We need a saddle between a flat deck and the round landing-gear tube below it. The tube is 30 mm across, and its axis runs level, 28 mm under the deck. It is straight for 203 mm each side of the aircraft's centreline; the deck covers 181 mm each side.

M6 bolts pass vertically through tube, saddle and deck at 35 and 125 mm each side of the centreline. The worst case is a 3 g landing: 1.4 kN upward at the tube's foot, 410 mm out on either side, which tries to lever the tube about your part. Fore and aft, a neighbouring beam ends 17 mm from the tube's axis. Rain reaches it. Two per aircraft, 200 a year.

The section is the same from end to end, so an extrusion gives the cradle for free and only sawing and drilling remain. 6063 suits a small hollow section.

It is 24 mm wide, which stays 5 mm clear of the beam. The cradle has the tube's 15 mm radius, with 13 mm of height between tube and deck. Two closed cells of 4 x 10 mm save weight. The 12 mm web between them takes the bolts, and leaves 2.7 mm beside each 6.6 mm hole.

The length is 320 mm, so the ends stand 35 mm outboard of the last bolts. If the tube levers on that end against the inner bolt, the end carries 1.4 × 375 / 125 = 4.2 kN. A shorter saddle would raise that. It is anodised against the wet.

The model, in FreeCAD:

```python
"""Skid seat."""

import math

import FreeCAD as App
import Part
from FreeCAD import Vector

ARM_Z = 565
CLEAR = {3: 3.4, 4: 4.5, 5: 5.5, 6: 6.6, 8: 9}
PLATE_T, PLATE_GAP = 3, 64
LOWER_TOP = ARM_Z - PLATE_GAP / 2
LOWER_Z = LOWER_TOP - PLATE_T
SKID_D = 30
SKID_TOP = (260, 330, 502)
SKID_BOLTS = (35, 125)
SEAT_L, SEAT_W = 320, 24

rise = LOWER_Z - SKID_TOP[2]


def seat_section():
    x, y, z = -SEAT_L / 2, SEAT_W / 2, 10
    arc_y = math.sqrt((SKID_D / 2) ** 2 - z ** 2)
    outline = Part.makePolygon([
        Vector(x, arc_y, z),
        Vector(x, y, z),
        Vector(x, y, rise),
        Vector(x, -y, rise),
        Vector(x, -y, z),
        Vector(x, -arc_y, z),
    ])
    saddle = Part.Arc(
        Vector(x, -arc_y, z), Vector(x, 0, SKID_D / 2), Vector(x, arc_y, z)
    ).toShape()
    return Part.Face(Part.Wire(outline.Edges + [saddle]))


seat = seat_section().extrude(Vector(SEAT_L, 0, 0))

cuts = []
for y in (-8, 8):
    cuts.append(Part.makeBox(SEAT_L + 2, 4, 10,
                             Vector(-SEAT_L / 2 - 1, y - 2, rise - 12.5)))
for s in (1, -1):
    for x in SKID_BOLTS:
        cuts.append(Part.makeCylinder(CLEAR[6] / 2, rise + 1, Vector(s * x, 0, 0)))

result = seat.cut(cuts)
Part.show(result)
```
